A camera carrier stands out from the inside of a housing's rear cover like a shelf bracket. It needs a base that joins it to the cover. Datum: the housing's axis, y upward.

- Cover: a flat floor at the bottom of a 90 mm bore; M4 blind threads, 6.5 deep, at x ±17, y 8 and y -21.
- Carrier: an aluminium channel, open upward, 57.1 wide outside, from y -33 to y -11, with 3 mm walls; it joins the base end-on.
- Load: 0.5 kg, centred 130 ahead of the cover, in every attitude, with shocks of 5 g.
- A driver reaches the screws from the front.
- 100 a year.

Shocks put 0.5 × 9.81 × 5 × 0.13 = 3.2 N·m on this joint. The screw rows are 29 apart, so each screw of the pulled pair sees about 55 N, and a plain plate is enough. I laser-cut it from 4.76 sheet in 5052, which welds to the aluminium channel. The extra thickness over the channel's 3 mm helps the plate stay flat under the weld.

It is 63 wide, 3 more than the channel on each side, which gives the weld a ledge. In height it runs from y -34 to y 16, so the upper screws have metal all round. Square lower corners would stand 46 from the axis and foul the 90 bore; a radius of 12 brings them within 42.

Four 4.5 holes match the cover. The lower two open inside the channel, with room for screw heads and driver.

The model, in build123d:

```python
"""Sled foot."""

from build123d import *

BRACKET_T = 4.76
CLEAR = {3: 3.4, 4: 4.5, 5: 5.5, 6: 6.6, 8: 9, 10: 11}  # clearance holes, ISO 273
SLED_FOOT, SLED_FOOT_AT, SLED_BOLTS = (63, 50, 12), (0, -9), [(x, y) for x in (-17, 17) for y in (-21, 8)]
UP = (Align.CENTER, Align.CENTER, Align.MIN)
X, Y, Z = Vector(1, 0, 0), Vector(0, 1, 0), Vector(0, 0, 1)


def at(point, z_dir=Z, x_dir=None):
    return Location(Plane(point, x_dir or (Y if abs(z_dir.X) > 0.9 else X if abs(z_dir.X) < 0.1 else Z), z_dir))


def holes(d, depth, way, points):
    """Holes that begin at points and run along way."""
    with Locations(*[at(point, way) for point in points]):
        Cylinder(d / 2, depth, align=UP, mode=Mode.SUBTRACT)


def slab(width, length, radius, z0, z1, centre=(0, 0), mode=Mode.ADD):
    with BuildSketch(Plane.XY.offset(z0)) as shape:
        with Locations(centre):
            RectangleRounded(width, length, radius)
    extrude(shape.sketch, z1 - z0, mode=mode)


with BuildPart() as foot:
    slab(*SLED_FOOT, 0, BRACKET_T, SLED_FOOT_AT)
    holes(CLEAR[4], BRACKET_T, Z, SLED_BOLTS)

result = foot.part
```
